Wanted: the link between elbow and wrist of a toy robot's flat arm, 60,000 a year.

Datum is the elbow pivot. Both pivots are brass eyelets with a 2.0 mm body and a 3.6 mm flange, rolled over two plates of 0.25 mm each. At the elbow the link lies on the outside of the upper arm, which is 10.4 mm wide with a round end. At the wrist it carries a claw on its own outer face. The claw reaches 10.4 mm from the wrist pivot, turns all the way round, and must pass the elbow eyelet's flange. For the arm to look right, keep the pivots no more than 16 mm apart.

The arm is posed by hand and must stay. The claw weighs about 0.2 g. Silver in colour, dry rooms.

The claw sets the length. It reaches 10.4 mm and the elbow's flange takes another 1.8, so the pivots must be more than 12.2 mm apart. I take 13, which leaves 0.8 mm of air and stays under the 16 allowed.

The link is a flat plate of 0.25 mm DC01, the thickness that the eyelets are rolled for. Its holes are pierced and its outline blanked in one stroke, so both pivots keep their place. It is tumbled to take off the burr, then tinned and painted.

It is 10.4 mm wide with full round ends, so the elbow looks like one disc at any angle. The holes are 2.1 mm for the 2.0 mm eyelets.

The plate weighs about 0.4 g. Held level with the claw it loads the elbow with only some 0.06 N mm, which a tightly rolled eyelet should hold easily.

CAD program (CadQuery, mm):

```python
"""Forearm."""

import cadquery as cq

ARM_T = 0.25
PIVOT_PLAY = 0.1
ARM_W = 10.4
ARM_L = 13
EYELET_D = 2


def arm_plate(top_hole):
    return (
        cq.Workplane("XY")
        .center(0, -ARM_L / 2)
        .slot2D(ARM_L + ARM_W, ARM_W, 90)
        .extrude(ARM_T)
        .cut(
            cq.Workplane("XY")
            .circle((top_hole + PIVOT_PLAY) / 2)
            .extrude(ARM_T)
        )
        .cut(
            cq.Workplane("XY")
            .center(0, -ARM_L)
            .circle((EYELET_D + PIVOT_PLAY) / 2)
            .extrude(ARM_T)
        )
    )


result = arm_plate(EYELET_D)
```
